- Trim on the end face of an outdoor vehicle's deck: a white face in which black shows as a border and a pattern. It carries no load and passes no air.
- It lies on a black rubber sheet, 2,800 x 145 mm, bonded to a flat steel wall.
- Datum: the sheet's middle and lower edge.
- On one of the two ends, antenna leads come out at ±685, 85 mm up. Their grommets are 12 mm through the wall and have a 28 mm collar outside, over the trim.
- Rain, sun and washing.
- Needed: 20 a year.

Twenty a year do not pay for a press tool, and the pattern is all cut-outs, so the trim is laser cut from 2 mm aluminium 5052, painted white and bonded flat. Aluminium does not rust at the many cut edges.

It measures 2,782 x 127 mm, which shows 9 mm of black all round. Twenty slanted slots on each side, 26 mm wide at 53 mm pitch, leave 27 mm bars between them. Two upright windows stand in the middle, and one long slot runs under the slots on one side, which are shorter there to leave a 10 mm bar.

The pitch also serves the leads: on each side one slot passes over ±685 at their height, so no extra hole is needed. The 28 mm collar overlaps the slot's outer edge by 3 mm but ends just short of the inner one, so it bears on one side only.

The part in CadQuery (millimetres):

```python
"""End grille, with its back on z = 0. The sheet's middle is x = 0 and its lower edge y = 860 (FASCIA_Z); the heights named Z run along y."""

import cadquery as cq

FASCIA_Z = 860
TRIM_T = 2  # grilles and their black backing
END_TRIM_L = 2800
TRIM_H = 145
TRIM_RIM = 9
SLOT_N, SLOT_FIRST, SLOT_PITCH, SLOT_W, SLOT_SLANT = 20, 144, 53, 26, 16
SLOT_Z0, SLOT_Z1, SHORT_SLOT_Z0, LONG_SLOT_Z, LONG_SLOT_H = 895, 983, 909, 892, 14
MID_SLOT_X, MID_SLOT_W = 46, 42


def make_end_grille():
    last = SLOT_FIRST + (SLOT_N - 1) * SLOT_PITCH
    profile = (
        cq.Workplane("XY")
        .pushPoints([(0, FASCIA_Z + TRIM_H / 2)])
        .rect(END_TRIM_L - 2 * TRIM_RIM, TRIM_H - 2 * TRIM_RIM)
    )
    for side, low in ((1, SLOT_Z0), (-1, SHORT_SLOT_Z0)):
        foot = SLOT_SLANT * (low - SLOT_Z0) / (SLOT_Z1 - SLOT_Z0)
        corners = [
            (side * foot - SLOT_W / 2, low),
            (side * foot + SLOT_W / 2, low),
            (side * SLOT_SLANT + SLOT_W / 2, SLOT_Z1),
            (side * SLOT_SLANT - SLOT_W / 2, SLOT_Z1),
        ]
        for k in range(SLOT_N):
            slot_x = side * (SLOT_FIRST + k * SLOT_PITCH)
            profile = profile.polyline([(slot_x + x, y) for x, y in corners]).close()
    return (
        profile
        .pushPoints([(-(SLOT_FIRST + last) / 2, LONG_SLOT_Z)])
        .rect(last - SLOT_FIRST + SLOT_W, LONG_SLOT_H)
        .pushPoints([(x, (SLOT_Z0 + SLOT_Z1) / 2) for x in (-MID_SLOT_X, MID_SLOT_X)])
        .rect(MID_SLOT_W, SLOT_Z1 - SLOT_Z0)
        .extrude(TRIM_T)
    )


result = make_end_grille()
```
